- Carries the fixed stud on which a pinion turns, on a 3.4 mm steel upright.
- Datum: gear wheel's axis, upright's outer face.
- Stud: axis 118.5 mm straight below the datum, shank 10.03 mm, head 13 × 2 mm at the upright's side.
- Pinion: its inner end starts 16.7 mm from the upright.
- Upright: 6.6 mm holes 159 and 231 mm below the datum, on the centre line. M6 × 16 screws come through from the inner face; their play must serve to set the gear backlash.
- A turning saddle of 106 mm radius fills the space from 2.2 to 16.2 mm off the upright; the gear, of 106.5 mm radius, lies beyond it.
- Load: 276 N sideways and 100 N downward at the pinion's teeth, about 20 mm off the upright; up to 250 N of belt pull downward, 36 mm off.
- Annual need: one. Covered, but damp.

The stud must stand square and firm so close to a turning saddle that only a narrow nose fits. A length of 25 × 15 mm flat bar in 6061-T6 does this with little cutting: sawn to 136 mm, then stud seat and threads are machined in one set-up, which keeps them parallel.

The nose ends 11 mm above the stud's axis, 1.5 mm clear of the saddle. The 15 mm thickness gives the pressed stud a long seat and stays 1.7 mm below the pinion. A 14 × 2 mm recess sinks the stud's head, so the bracket lies flat and the upright traps the head.

The M6 threads lie 40.5 and 112.5 mm below the stud. The side load of 276 N then puts 276 × 112.5 / 72 = 431 N on the upper screw. With half of the 350 N downward that makes 465 N, which clamping friction can hold. Each screw gets 12.6 mm of thread.

The part in FreeCAD (millimetres):

```python
"""Pinion bracket. The origin is on the stud's axis, 118.5 mm below the gear wheel's, at the upright's outer face; y runs up, z away from the upright."""

import FreeCAD as App
import Part
from FreeCAD import Vector

MODULE = 1.5
WHEEL_TEETH = 140
PINION_TEETH = 18
PINION_Y = -MODULE * (WHEEL_TEETH + PINION_TEETH) / 2
STUD_SHANK_D = 10
STUD_HEAD_T = 2
STUD_RECESS_D = 14
BRACKET_W, BRACKET_T, BRACKET_NOSE, BRACKET_L = 25, 15, 11, 136
BRACKET_SCREWS = (-159, -231)  # the play in their holes sets the backlash


def holes(points, d):
    """Through holes along z."""
    return [Part.makeCylinder(d / 2, BRACKET_T + 2, Vector(x, y, -1)) for x, y in points]


bracket = Part.makeBox(BRACKET_W, BRACKET_L, BRACKET_T, Vector(-BRACKET_W / 2, BRACKET_NOSE - BRACKET_L, 0))
bracket = bracket.cut(Part.makeCylinder(STUD_RECESS_D / 2, STUD_HEAD_T + 1, Vector(0, 0, -1)))
bracket = bracket.cut(holes([(0, 0)], STUD_SHANK_D))
bracket = bracket.cut(holes([(0, y - PINION_Y) for y in BRACKET_SCREWS], 6))

result = bracket
Part.show(result)
```
